A dust strip bows up over the carriage of a linear axis. A cover must hide the bow and lay the strip flat again at both ends.

Datum: the carriage's middle; z from the axis's underside.

- Tool pads: x ±22.5, from y ±17.5 to ±26, top z 52. The tool lies on them, so nothing may stand higher.
- Ledges to hold on to: undersides at z 42.6, y ±17.5 to ±18.6, along the pads.
- A bridge joins the pads: x ±12.5, top z 45.8.
- Strip: 30 wide. Its top is at z 48.1 in the middle, and flat at z 40.5 from x ±42.5 outward.
- The body's top, z 40.5, passes beneath.
- The strip lifts the cover with about 4 N. It must come off by hand for service.
- Dry sliding at 500 mm/s; 1,500 a year.

Sliding on steel and snapping on and off both suit acetal, moulded with 1.3 mm walls.

The outline is 73 × 52 mm, cut away round the pads with 0.25 mm of play. An 87 mm arch tops out at z 51, and two low ribs reach z 51.4, still 0.6 mm under the tool.

Four hooks, each 4.8 mm wide, are freed by slits 8.2 mm high. Each barb has to give 0.7 mm to pass its ledge, 7.1 mm below the slit's top, a strain of about 1.5 × 1.3 × 0.7 / 7.1² = 2.7%, which acetal takes. The barbs' sloped backs let the cap pull off; the holding force, estimated at 40 to 65 N, is still to be tested. The mould's core rises under each barb, so no slide is needed.

At each end a curved shoe presses the strip down. It is a comb of 12 ribs, 0.8 mm thick, because a solid block would sink as it cools.

CAD program (build123d, mm):

```python
"""Slider cap."""

import math
from build123d import *

BODY_H = 40.5
TABLE_L, TABLE_W, TABLE_Z, PAD_IN = 45, 52, 52, 17.5
WING_Z = BODY_H + 0.8
BRIDGE_Z = 45.8
CATCH_Z = 42.6
CAP_L, CAP_R, CAP_Z, CAP_ARCH_R, CAP_WALL, CAP_PLAY = 73, 8, 51, 87, 1.3, 0.25
CAP_RIB_Y, CAP_RIB_Z, CAP_BLEND = 10, 51.4, 0.5
DRAFT = 1
HOOK_X0, HOOK_X1, HOOK_SLIT, HOOK_BARB, HOOK_SLIT_Z = 14.7, 19.5, 1.5, 0.95, 49.5
HOOK_ANGLE = 75  # of the barbs' backs to the way out: they hold the strip's lift of 4 N, and let go at 40 to 65 N for service
SHOE_L, SHOE_W, SHOE_R, SHOE_X, SHOE_Z = 6.5, 24, 35, 39, BODY_H + 0.2
SHOE_RIBS, SHOE_RIB_T, SHOE_RIB_PITCH = 12, 0.8, 2


def slab(x, y, z, mode=Mode.ADD):
    """A box between two values of each coordinate."""
    with Locations((sum(x) / 2, sum(y) / 2, sum(z) / 2)):
        Box(*(abs(b - a) for a, b in (x, y, z)), mode=mode)


def both(width):
    return -width / 2, width / 2


def front(x, z=0):
    """The face at x that looks toward +x; its coordinates are y and z."""
    return Plane((x, 0, z), x_dir=(0, 1, 0), z_dir=(1, 0, 0))


CAP_NOTCH_X, CAP_NOTCH_Y = TABLE_L / 2 + CAP_PLAY, PAD_IN - CAP_PLAY
HOOK_SLOPE = 1 / math.tan(math.radians(HOOK_ANGLE))
HOOK_TIP_Z = CATCH_Z - (HOOK_BARB - CAP_PLAY) * HOOK_SLOPE


def cap_form(wall=0):
    """The cap's outside, or with its wall taken off, the room inside it; the rim lies on z = 0."""
    with BuildPart() as ribs:
        with BuildSketch():
            with Locations(*[(0, y) for y in both(CAP_RIB_Y + CAP_NOTCH_Y)]):
                RectangleRounded(TABLE_L - 2 * wall, CAP_NOTCH_Y - CAP_RIB_Y - 2 * wall, 2 * CAP_BLEND)
        extrude(amount=CAP_RIB_Z - WING_Z - wall, taper=DRAFT)
        fillet(ribs.edges().group_by(Axis.Z)[-1], CAP_BLEND)
    with BuildPart() as form:
        with BuildSketch() as plan:
            RectangleRounded(CAP_L - 2 * wall, TABLE_W - 2 * wall, CAP_R - wall)
            with Locations(*[(0, y) for y in both(TABLE_W)]):
                Rectangle(2 * (CAP_NOTCH_X + wall), 2 * (TABLE_W / 2 - CAP_NOTCH_Y + wall), mode=Mode.SUBTRACT)
            corners = [v for v in plan.vertices() if abs(v.X) < CAP_NOTCH_X + wall + 0.01]
            fillet([v for v in corners if wall or abs(v.Y) > PAD_IN], 2 * CAP_BLEND)
        extrude(amount=TABLE_Z - WING_Z, taper=DRAFT)
        with Locations((0, 0, CAP_Z - WING_Z - CAP_ARCH_R)):
            Cylinder(CAP_ARCH_R - wall, 2 * TABLE_W, rotation=(90, 0, 0), mode=Mode.INTERSECT)
        if wall:
            fillet(max(form.faces().filter_by(GeomType.CYLINDER), key=lambda f: f.area).edges(), CAP_BLEND)
        add(ribs.part)
    return form.part


def cap_gaps():
    """The openings in the cap's side walls: over the slider's bridge, and beside each hook."""
    with BuildPart() as gaps:
        with BuildSketch():
            Rectangle(2 * HOOK_X0, TABLE_W)
        extrude(amount=BRIDGE_Z - WING_Z, taper=2 * DRAFT)
        with BuildSketch():
            with Locations(*[(way * x, 0) for way in (-1, 1) for x in (HOOK_X0 - HOOK_SLIT / 2, HOOK_X1 + HOOK_SLIT / 2)]):
                Rectangle(HOOK_SLIT, TABLE_W)
        extrude(amount=HOOK_SLIT_Z - WING_Z, taper=DRAFT)
        Box(CAP_L, 2 * (CAP_NOTCH_Y - CAP_WALL - 1), 2 * TABLE_Z, mode=Mode.SUBTRACT)
    return gaps.part


BARB_XS = [way * (HOOK_X0 + HOOK_X1) / 2 for way in (-1, 1)]
BARB_L = HOOK_X1 - HOOK_X0 - 1


def cap_shoes():
    """The two shoes: each end wall runs on down to the strip, with a comb of ribs behind it."""
    with BuildPart() as shoes:
        with BuildSketch(Plane.XY.offset(SHOE_Z - WING_Z)):
            with Locations((CAP_L / 2 - CAP_WALL / 2, 0)), GridLocations(0, SHOE_RIB_PITCH, 1, SHOE_RIBS):
                Rectangle(SHOE_L - CAP_WALL / 2, SHOE_RIB_T, align=(Align.MAX, Align.CENTER))
        extrude(amount=CAP_Z - SHOE_Z)
        with Locations((0, 0, CAP_Z - WING_Z - CAP_ARCH_R)):
            Cylinder(CAP_ARCH_R - CAP_WALL / 2, TABLE_W, rotation=(90, 0, 0), mode=Mode.INTERSECT)
        slab((CAP_L / 2 - CAP_WALL, CAP_L / 2), both(SHOE_W), (SHOE_Z - WING_Z, 0))
        with Locations((SHOE_X, 0, SHOE_Z - WING_Z + SHOE_R)):
            Cylinder(SHOE_R, TABLE_W, rotation=(90, 0, 0), mode=Mode.INTERSECT)
        mirror(about=Plane.YZ)
    return shoes.part


with BuildPart() as cap:
    add(cap_form())
    add(cap_form(CAP_WALL), mode=Mode.SUBTRACT)
    add(cap_gaps(), mode=Mode.SUBTRACT)
    root, tip, tip_z = CAP_NOTCH_Y - CAP_WALL / 2, CAP_NOTCH_Y + HOOK_BARB, HOOK_TIP_Z - WING_Z
    with BuildSketch(*[front(x) for x in BARB_XS]):
        Polygon((root, 0), (CAP_NOTCH_Y, 0), (tip, tip_z), (root, tip_z + (tip - root) * HOOK_SLOPE), align=None)
        mirror(about=Plane.YZ)
    extrude(amount=BARB_L / 2, both=True)
    add(cap_shoes())

result = cap.part
```
